Between two gripper jaws, this piece turns a piston's upright stroke into equal and opposite jaw travel. Datum: the piston axis, which lies in the plane where the jaws meet.
- Each jaw has a slanted recess, its floor 6.2 mm from that plane, with an 8 mm wide keyway down to 10.1 mm. The keyways lean 36.3° from the axis, in opposite directions.
- The recesses leave 33.6 mm across for the piece. Over the 32 mm stroke there are 11 mm of height for its body. At the closed end its top enters a pocket in the housing, 32.4 x 20 mm with 6.5 mm corner radii.
- Piston rod: 12 mm outside, an 8.2 mm plain bore 4.5 mm deep, then M8 thread to 17 mm.
- It goes in lying wholly between the jaws, which are 42.5 mm high; the rod is joined on afterwards.
- Force 1,880 N closing at 8 bar, when only the lowest 8.5 mm of the body is still in the jaws. If one finger is blocked, its jaw takes all of it.
- Constant sliding, greased.
- 600 a year.

Assembly forbids a long rod on this piece, so it is a disc with a 15 mm stud. It is turned from 16MnCr5, which gives hard sliding faces on a tough core.

The disc is 32 mm across and 10 mm high. Milling two flats 12.3 mm apart leaves a key standing on each, 7.95 mm wide and 3.6 mm high. The keys push the jaws; the flats lie on the recess floors and keep the disc from twisting. At the closed end each key carries 940 / sin 36.3° = 1,590 N on about 10.5 x 3.0 mm, or 50 MPa. If one finger is blocked, its key carries 1,880 / sin 36.3° = 3,180 N, or 101 MPa, which is still low for hardened steel.

Flats and key flanks are ground after hardening, so reliefs 0.5 mm deep run beside the keys for the wheel. The stud is kept out of the case, because a hard thread would be brittle. Its 8.17 mm pilot centres the rod, and the thread's relief lies beyond the pilot.

The model, in CadQuery:

```python
"""Wedge. Its underside is z = 0. The front key leans toward +x, the rear key toward -x."""

import math
import cadquery as cq

JAW_STROKE = 23.5
PISTON_STROKE = 32
RATIO = JAW_STROKE / PISTON_STROKE
MOUTH = 0.3
ROOT_R = 0.5
UNDERCUT_WIDTH = 3  # grinding reliefs, ROOT_R deep, beside the keys; as wide as a stiff cutter
RECESS_DEPTH = 6.2
KEYWAY_WIDTH, KEYWAY_DEPTH = 8, 10.1
WEDGE_D = 32
WEDGE_HEIGHT = 10
FLAT_PLAY, KEY_PLAY, KEY_TIP_CLEAR, WEDGE_EDGE = 0.04, 0.05, 0.3, 0.5
STUD_THREAD, STUD_LENGTH, STUD_CHAMFER = 8, 15, 0.9
STUD_RELIEF, STUD_NECK_D = 2, 6.4  # the thread's relief lies beyond the pilot, inside the rod
PILOT_BORE = 8.2
PILOT_PLAY = 0.03
PILOT_LENGTH = 4

WEDGE_FLAT = RECESS_DEPTH - FLAT_PLAY
KEY_TIP = KEYWAY_DEPTH - KEY_TIP_CLEAR
KEY_WIDTH = KEYWAY_WIDTH - KEY_PLAY
PILOT_D = PILOT_BORE - PILOT_PLAY

r, stud, pilot = WEDGE_D / 2, STUD_THREAD / 2, PILOT_D / 2
neck, tip = WEDGE_HEIGHT + PILOT_LENGTH + STUD_RELIEF / 2, WEDGE_HEIGHT + STUD_LENGTH

# The relief is an arc that starts on the pilot and ends on the thread.
relief_r = STUD_RELIEF / 2
relief_x = STUD_NECK_D / 2 + relief_r
relief_start = neck - math.sqrt(relief_r**2 - (relief_x - pilot) ** 2)
relief_end = neck + math.sqrt(relief_r**2 - (relief_x - stud) ** 2)

wedge = (
    cq.Workplane("XZ")
    .moveTo(0, 0)
    .lineTo(r, 0)
    .lineTo(r, WEDGE_HEIGHT - WEDGE_EDGE)
    .lineTo(r - WEDGE_EDGE, WEDGE_HEIGHT)
    .lineTo(pilot + ROOT_R, WEDGE_HEIGHT)
    .tangentArcPoint((-ROOT_R, ROOT_R))
    .lineTo(pilot, relief_start)
    .threePointArc((STUD_NECK_D / 2, neck), (stud, relief_end))
    .lineTo(stud, tip - STUD_CHAMFER)
    .lineTo(stud - STUD_CHAMFER, tip)
    .lineTo(0, tip)
    .close()
    .revolve(360, (0, 0, 0), (0, 1, 0))
)

# The waste around the front key, drawn across the key: x = 0 is its middle, y = 0 the flat, +y outward.
across_key = cq.Plane(
    origin=(0, -WEDGE_FLAT, WEDGE_HEIGHT / 2), xDir=(1, 0, -RATIO), normal=(-RATIO, 0, -1)
)
side, top = KEY_WIDTH / 2, KEY_TIP - WEDGE_FLAT
waste = (
    cq.Workplane(across_key)
    .moveTo(0, top)
    .lineTo(side - MOUTH, top)
    .lineTo(side, top - MOUTH)
    .lineTo(side, 0)
    .tangentArcPoint((ROOT_R, -ROOT_R))
    .lineTo(side + UNDERCUT_WIDTH - ROOT_R, -ROOT_R)
    .tangentArcPoint((ROOT_R, ROOT_R))
    .lineTo(WEDGE_D, 0)
    .lineTo(WEDGE_D, r)
    .lineTo(0, r)
    .mirrorY()
    .extrude(WEDGE_D, both=True)
)

result = wedge.cut(waste).cut(waste.rotate((0, 0, 0), (0, 0, 1), 180))
```
